Design a rocker that keeps a film nip shut and opens it under a thumb. Positions are from its axle's centre.

The axle's journal is 6.85 mm in diameter, with 8.35 mm free between frame and retaining head. Ahead of the axle the rocker carries a plastic fork with the pinch roller. The fork's flat top lies 10 mm above the axle and has two M2 threads, 13 and 20 mm ahead; the roller's axis is 31.5 mm ahead. The fork ends 6.5 mm ahead of the axle, but on the right, seen from the thumb, its corner is cut back to 9.5 mm.

A compression spring, 4.8 mm inside, stands 23.5 mm behind the axle and pushes up at 10 mm height with 6.3 N. It must not slide off sideways. A thumb presses the rear down, up to 38 mm behind the axle. After 10° a fixed stop inside the spring takes over, and the rocker must then survive 40 N from the thumb without a permanent bend. Indoor use, 20,000 a year.

A stamped channel gives the rocker a flat top for fork and spring, and two ears that keep it square on the axle. It is 8 mm wide over the ears, leaving 0.35 mm of side play, and their 7 mm holes turn freely on the journal. The tail is bent up by about 23° as a thumb rest.

The thumb decides the material. With 40 N acting 14.5 mm behind the stop, a plain 8 x 1 mm plate would see 580/1.33 = 435 MPa. But the peg is half sheared from it just there, and at worst only the 2 mm on each side of the peg carry the load: 580/0.667 = 870 MPa. Annealed stainless would stay bent, so the lever is formed soft from 420 strip and then hardened, after which it yields at about 1,300 MPa.

Each ear needs relief cuts beside its bend. The ears are staggered lengthways; opposite cuts at the same place would leave a neck only 3 mm wide.

A peg 4 mm across, half sheared 0.6 mm down from the plate, sits inside the spring and keeps its end in place. It needs no extra part, and it is also what meets the stop.

The model, in FreeCAD:

```python
"""Far release lever. Two such levers lie side by side, one for each lane of film: near at -y, far at +y.
The origin is the axle's centre, in the middle of the lever's width; -x is ahead."""

import math
import FreeCAD as App
import Part
from FreeCAD import Vector

CLEAR = {1.6: 1.7, 2: 2.2, 2.5: 2.7, 3: 3.4}  # ISO 273 clearance holes
LANE = 5.25  # half the lane pitch
SIDES = (-1, 1)  # near, far


def box(x0, x1, y0, y1, *radius):
    return [(x0, y0, *radius), (x1, y0, *radius), (x1, y1, *radius), (x0, y1, *radius)]


RELEASE = (340, 99)
RELEASE_T = 1
RELEASE_HALF = 4
RELEASE_TOP = 110
RELEASE_MID, RELEASE_BEND = (RELEASE_TOP - k * RELEASE_T for k in (0.5, 2.5))
RELEASE_PLATE = [(302.5, RELEASE_MID), (367.5, RELEASE_MID), (378, 114)]
RELEASE_EAR_X, RELEASE_RELIEF = {-1: 335, 1: 331}, 1.5  # the ears are staggered, so that their reliefs leave no neck
RELEASE_EAR_ENDS = {-1: (357.5, 349.5), 1: (353, 349.5)}  # each lever's near and far ear
RELEASE_BORE = 7
SPRING_PEG_D, SPRING_PEG_H = 4, 0.6  # half sheared from the lever
RELEASE_EAR = [(334, 93, 5.5), (345.5, 93, 5.5)]
RELEASE_SCREWS_X, RELEASE_SPRING = (320, 327), (363.5, 98)


def outline(corners):
    """A face in XY through corners (x, y) or (x, y, radius)."""
    points = [Vector(c[0], c[1], 0) for c in corners]
    turns = []
    for k, (p, corner) in enumerate(zip(points, corners)):
        if len(corner) == 2:
            turns.append([p])
            continue
        a, b = (points[k - 1] - p).normalize(), (points[(k + 1) % len(points)] - p).normalize()
        half = math.acos(a.dot(b)) / 2
        run = corner[2] / math.tan(half)
        middle = p + (a + b).normalize() * (corner[2] * (1 / math.sin(half) - 1))
        turns.append([p + a * run, middle, p + b * run])
    edges = []
    for turn, following in zip(turns, turns[1:] + turns[:1]):
        if len(turn) == 3:
            edges.append(Part.Arc(*turn).toShape())
        edges.append(Part.makeLine(turn[-1], following[0]))
    return Part.Face(Part.Wire(edges))


def strip(path, t, r):
    """The corners of a strip t thick along a middle line, with inside radius r at its bends."""
    points = [Vector(p[0], p[1], 0) for p in path]
    ways = [(b - a).normalize() for a, b in zip(points, points[1:])]
    sides = {1: [], -1: []}
    for p, a, b in zip(points, ways[:1] + ways, ways + ways[-1:]):
        mitre = Vector(-a.y - b.y, a.x + b.x, 0) * (t / 2 / (1 + a.dot(b)))
        turn = a.cross(b).z
        for s, corners in sides.items():
            q = p + mitre * s
            corners.append((q.x, q.y) if abs(turn) < 1e-6 else (q.x, q.y, r if turn * s > 0 else r + t))
    return sides[-1] + sides[1][::-1]


def about(origin, corners):
    """Side-view places, measured from a piece's own origin."""
    return [(c[0] - origin[0], c[1] - origin[1], *c[2:]) for c in corners]


def profile(corners, y):
    """A side-view outline at y."""
    face = outline(corners)
    face.Placement = App.Placement(Vector(0, y, 0), App.Rotation(Vector(1, 0, 0), 90))
    return face


def section(corners, x):
    """An outline in YZ at x."""
    face = outline(corners)
    face.Placement = App.Placement(Vector(x, 0, 0), App.Rotation(Vector(1, 1, 1), 120))
    return face


def plan(corners, z):
    return outline(corners).translated(Vector(0, 0, z))


lane = 1

t, half, top = RELEASE_T, RELEASE_HALF - RELEASE_T / 2, RELEASE_TOP - RELEASE_T / 2 - RELEASE[1]
peg = RELEASE_SPRING[0] - RELEASE[0]
lever = profile(strip(about(RELEASE, RELEASE_PLATE), t, 3), -RELEASE_HALF).extrude(Vector(0, 2 * RELEASE_HALF, 0))

# each ear with its reliefs and its bend
for s, end in zip(SIDES, RELEASE_EAR_ENDS[lane]):
    x0, x1, root = RELEASE_EAR_X[s] - RELEASE[0], end - RELEASE[0], s * (RELEASE_HALF - 2.5 * t)
    relief = plan(box(x0 - RELEASE_RELIEF, x1 + RELEASE_RELIEF, root, s * LANE, 0.6), top - t)
    lever = lever.cut(relief.extrude(Vector(0, 0, 2 * t)))
    bend = section(strip([(0, top), (s * half, top), (s * half, top - 2.2 * t)], t, 1.5 * t), x0)
    lever = lever.fuse(bend.extrude(Vector(x1 - x0, 0, 0))).removeSplitter()
    ear = profile(about(RELEASE, [(RELEASE_EAR_X[s], RELEASE_BEND), *RELEASE_EAR, (end, RELEASE_BEND - 0.7, 0.5), (end, RELEASE_BEND)]), s * RELEASE_HALF)
    lever = lever.fuse(ear.extrude(Vector(0, -s * t, 0))).removeSplitter()

lever = lever.cut(Part.makeCylinder(RELEASE_BORE / 2, 2 * RELEASE_HALF, Vector(0, -RELEASE_HALF, 0), Vector(0, 1, 0)))
for x in RELEASE_SCREWS_X:
    lever = lever.cut(Part.makeCylinder(CLEAR[2] / 2, 2 * t, Vector(x - RELEASE[0], 0, top - t)))

# a peg keeps the spring's upper end in place
lever = lever.fuse(Part.makeCylinder(SPRING_PEG_D / 2, SPRING_PEG_H, Vector(peg, 0, top - t / 2 - SPRING_PEG_H)))
lever = lever.cut(Part.makeCylinder(SPRING_PEG_D / 2, SPRING_PEG_H, Vector(peg, 0, top + t / 2 - SPRING_PEG_H)))

result = lever.removeSplitter()
Part.show(result)
```
